A robot's control head is a box bent from 3 mm aluminium that stands on a mast. Three screws through its floor hold it, and people shove it. This part lies inside on the floor and spreads the screws' pull. Datum: the mast's axis, y to the rear, mm.

- Three M5 cap screws on a 40 mm circle, one of them straight to the rear, going down into the mast. Heads 8.5 across.
- The mast's end below the floor is 70 across.
- A bush for the cables clips into a central hole of 26, in line with the floor's.
- The floor is flat from y −19.1 to 40 and over 330 in width; beyond that it bends up.
- A 300 N shove acts 106 above the floor, in any direction.
- It has to go in through the head's open face.
- One per robot, 300 a year.

A 300 N shove at 106 mm is 32 N m on three screws close together. When the head tips forward about the floor's front bend, the rear screw pulls with about 740 N, and a head 8.5 across would dish a 3 mm floor.

A loose plate under the screw heads is enough. I laser-cut it from 4 mm 5052, the kind of sheet that the box is made of. Two plates that can slide on each other add their stiffnesses: (27 + 64) / 27, so 3.4 times the floor alone.

It runs from y −19 to 35, which uses the flat right up to the front bend. It is 100 wide, so it reaches 15 past the mast's end on each side. The three holes are 5.5 and the middle one 26. Its corners are rounded to 5.

The part in CadQuery (millimetres):

```python
"""Head doubler."""

import cadquery as cq

CLEAR = {2: 2.4, 3: 3.4, 4: 4.5, 5: 5.5, 6: 6.6}  # clearance holes by thread
PLUG_BORE = 26
PLUG_PCD = 40
DOUBLER = (100, -19, 35, 4)


def make_head_doubler():
    """Spreads the load of the mast's three screws over the shell's floor"""
    wide, y0, y1, thick = DOUBLER
    return (
        cq.Workplane("XY")
        .center(0, (y0 + y1) / 2)
        .rect(wide, y1 - y0)
        .extrude(thick)
        .edges("|Z")
        .fillet(5)
        .cut(
            cq.Workplane("XY")
            .polarArray(PLUG_PCD / 2, 90, 360, 3)
            .circle(CLEAR[5] / 2)
            .extrude(thick)
        )
        .cut(cq.Workplane("XY").circle(PLUG_BORE / 2).extrude(thick))
    )


result = make_head_doubler()
```
